Please design the back plate of a strut in a wearable arm support. The strut's housing is 30 mm wide and 195 mm long, with 5 mm corners at its lower end. A steel leaf spring, 2.5 mm thick, lies on its back. Four M4 button-head screws, with heads 7.6 mm across, clamp plate and leaf to the housing. They stand 11 mm each side of the centreline, at 52 and 182 mm from the lower end.

The leaf bends over the housing's top edge and tries to lift off below it, which puts up to about 1.2 kN under each upper screw head. The leaf also has open slots, and a window in which a stop peg slides; the peg ends 0.3 mm below the leaf's back face. Sweat and dust reach this side. Yearly need: 200.

A flat plate does both jobs: it spreads the screw heads' load over the slotted leaf, and it closes the slots and the peg's window. It is laser cut from 1.5 mm 5052-H32 sheet, tumbled and powder coated against sweat.

Under an upper head, 1.2 kN acts on the ring between a 7.6 mm head and a 4.5 mm hole. That is 29 mm² and 41 MPa, which the sheet bears easily.

The outline follows the housing at 30 × 195 mm. All four corners have the same 5 mm radius, and the holes are symmetric about the centreline, so either face can be turned outward. The peg already stops short of the leaf's back face, so the plate needs no relief and no bends.

The model, in build123d:

```python
"""Strut cover."""

from build123d import *

CLEAR = {3: 3.4, 4: 4.5, 5: 5.5}
STRUT_W, STRUT_L, STRUT_CORNER = 30, 195, 5
COVER_T = 1.5
RAILS = (-11, 11)
STRUT_SCREWS = [(x, z) for z in (52, 182) for x in RAILS]

with BuildPart() as cover:
    with BuildSketch():
        with Locations((0, STRUT_L / 2)):
            RectangleRounded(STRUT_W, STRUT_L, STRUT_CORNER)
        with Locations(*STRUT_SCREWS):
            Circle(CLEAR[4] / 2, mode=Mode.SUBTRACT)
    extrude(amount=COVER_T)

result = cover.part
```
